Each lifting pivot of the carrier turns about a fixed pin of 60. Design the hollow shaft that turns on it and joins the arms and levers; these are 40 mm plates, cut to suit the shaft and welded on. Four per vehicle, 48 a year.

Measured along the axis from the shaft's middle:
- sealed spherical plain bearings centred at ±246: outer ring 90 x 36, inner ring 44 wide on an 80 mm sphere. They follow the pin as it bows by 0.7 degrees;
- fixed lugs with inner faces at ±270;
- a cylinder pulls 181 kN at -110, on a lever of 109 mm. The torque leaves through arms around +194.

The pivot swings 30 degrees. A load wheel passes 57 mm from the axis, which limits the radius.

The radius is caught between a 90 mm bearing inside and a wheel at 57 outside. An outside diameter of 110 leaves 10 of wall over the bearing and 2 to the wheel.

With a bore of 70, the torque of 181 kN x 109 = 19.7 kNm gives 90 MPa in shear. The cylinder sits 136 from one bearing and 356 from the other, so it bends the tube by 17.8 kNm, or 163 MPa. Together that is about 226 MPa, against 345 for S355 with a wall over 16, which also welds well to the arms.

The tube is turned all over from thick-walled stock, so the plates fit closely. It is 530 long, which leaves 5 to each lug. Each end has a seat 37 deep for the bearing's outer ring, against a shoulder. Behind it, a step of 78 diameter and 8 deep lets the inner ring tilt freely.

The seats are rough-bored first and finished with a portable boring bar after the arms are welded on, since welding would distort them.

The part in build123d (millimetres):

```python
"""Torque tube."""

from build123d import *

LEAD = 1
DECK_W = 1360
RIM_T = 30
INNER = DECK_W / 2 - RIM_T
SPINE_T = 60
BAY_W = INNER - SPINE_T / 2
PLATE = 40
TUBE_D = 110
TUBE_BORE = 70
TUBE_L = 530
PIVOT_BEARING, PIVOT_BALL = (90, 36), (80, 44)  # GE 60 after ISO 12240-1, across and wide: it follows the pin, which bows 0.7 degrees
SHIM_T = 1.5
END_PLAY = 1
PIVOT_SPAN = BAY_W / 2 - PLATE - SHIM_T - (END_PLAY + PIVOT_BALL[1]) / 2  # from a tube's middle to each bearing's


def outline(*points, on=Plane.XY):
    """A closed outline through (x, y), or (x, y, radius) for a rounded corner."""
    with BuildSketch(on) as shape:
        with BuildLine():
            Polyline(*[p[:2] for p in points], close=True)
        make_face()
        for x, y, radius in (p for p in points if len(p) == 3):
            fillet(shape.vertices().sort_by_distance((x, y, 0))[0], radius)
    return shape.sketch


def half_section(*points):
    """The (radius, z) section of a round piece."""
    return outline(*points, on=Plane.XZ)


PIVOT_SEAT, PIVOT_SHOULDER = PIVOT_BEARING[0] - 0.03, PIVOT_SPAN - PIVOT_BEARING[1] / 2  # 90 N7

half, seat, ball, floor = TUBE_L / 2, PIVOT_SEAT / 2, PIVOT_BALL[0] / 2 - 1, PIVOT_SHOULDER - 8  # the ball tilts in the second step
end = [(TUBE_BORE / 2, floor), (ball, floor), (ball, PIVOT_SHOULDER), (seat, PIVOT_SHOULDER), (seat, half - LEAD), (seat + LEAD, half),
       (TUBE_D / 2 - LEAD, half), (TUBE_D / 2, half - LEAD)]
with BuildPart() as tube:
    revolve(half_section(*end, *[(r, -z) for r, z in reversed(end)]), Axis.Z)

result = tube.part
```
